Please design the cover for the assembly opening on top of a robot's inner arm. Fitters reach the shoulder's bolts and an earth screw through it, then it stays shut for years.

The arm's top face is z = 0. The opening is a round-ended slot, 107 mm long and 67 mm wide, with its centre at x = 1. Four M3 threads lie at x = ±47, y = ±31, in a 7 mm aluminium wall. The flat face round them is 107 mm wide.

It keeps out dust and dropped screws, and carries nothing but an occasional hand. It is in full view, next to painted castings, and people wipe over it, so nothing should catch a sleeve. Dry factory, 5 to 40 °C. We build 1,500 arms a year with one each.

A visible cover with hardly any load suits ABS, moulded in its final colour. At 1,500 a year a small two-plate tool is reasonable, and no painting is needed.

The plate is 126 x 81 mm, which takes in the four screws with material round them and overlaps the opening by 7 mm along its sides. Its ends are arcs of 63 mm radius, and its corners are rounded by 14 mm. It is 2.5 mm thick. The edge slopes by 5° and is rounded at the top by 1.2 mm, so a sleeve slides over it. The screws are countersunk for the same reason.

Underneath, a lip 2 mm deep and 1.5 mm thick follows the slot with 1 mm of play all round. It places the lid before the screws go in, and stiffens the plate. The play is wide enough that the lip never fights the screw holes for position.

CAD program (CadQuery, mm):

```python
"""Lid."""

import math

import cadquery as cq

CLEARANCE = {3: 3.4, 4: 4.5, 5: 5.5, 6: 6.6, 8: 8.4}

OPENING_X, OPENING_LENGTH, OPENING_WIDTH = 10, 107, 67
LID_X, LID_LENGTH, LID_WIDTH, LID_CORNER, LID_THICK = 9, 126, 81, 14, 2.5
LID_SCREWS = [(x, y) for x in (-38, 56) for y in (-31, 31)]
LID_HOLES = [(x - LID_X, y) for x, y in LID_SCREWS]
LID_SINK = 6.8  # for ISO 10642 M3


def lid_outside():
    radius, side = LID_LENGTH / 2, LID_WIDTH / 2
    # centre of a corner's arc, and where that arc meets the round end
    corner_y = side - LID_CORNER
    corner_x = math.sqrt((radius - LID_CORNER) ** 2 - corner_y**2)
    end_x = corner_x * radius / (radius - LID_CORNER)
    end_y = corner_y * radius / (radius - LID_CORNER)
    return (
        cq.Workplane("XY")
        .moveTo(-corner_x, -side)
        .lineTo(corner_x, -side)
        .tangentArcPoint((end_x, -end_y), relative=False)
        .threePointArc((radius, 0), (end_x, end_y))
        .tangentArcPoint((corner_x, side), relative=False)
        .lineTo(-corner_x, side)
        .tangentArcPoint((-end_x, end_y), relative=False)
        .threePointArc((-radius, 0), (-end_x, -end_y))
        .tangentArcPoint((-corner_x, -side), relative=False)
        .close()
        .extrude(LID_THICK, taper=5)
        .faces(">Z")
        .edges()
        .fillet(1.2)
    )


# the lip that sits in the arm's opening
opening = cq.Workplane("XY", origin=(OPENING_X - LID_X, 0, 0))
lip = opening.slot2D(OPENING_LENGTH - 2, OPENING_WIDTH - 2).extrude(-2)
lip = lip.cut(
    cq.Workplane("XY", origin=(OPENING_X - LID_X, 0, 0))
    .slot2D(OPENING_LENGTH - 5, OPENING_WIDTH - 5)
    .extrude(-2)
)

lid = (
    lid_outside()
    .union(lip)
    .copyWorkplane(cq.Workplane("XY", origin=(0, 0, LID_THICK)))
    .pushPoints(LID_HOLES)
    .cskHole(CLEARANCE[3], LID_SINK, 90, depth=LID_THICK)
)

result = lid
```
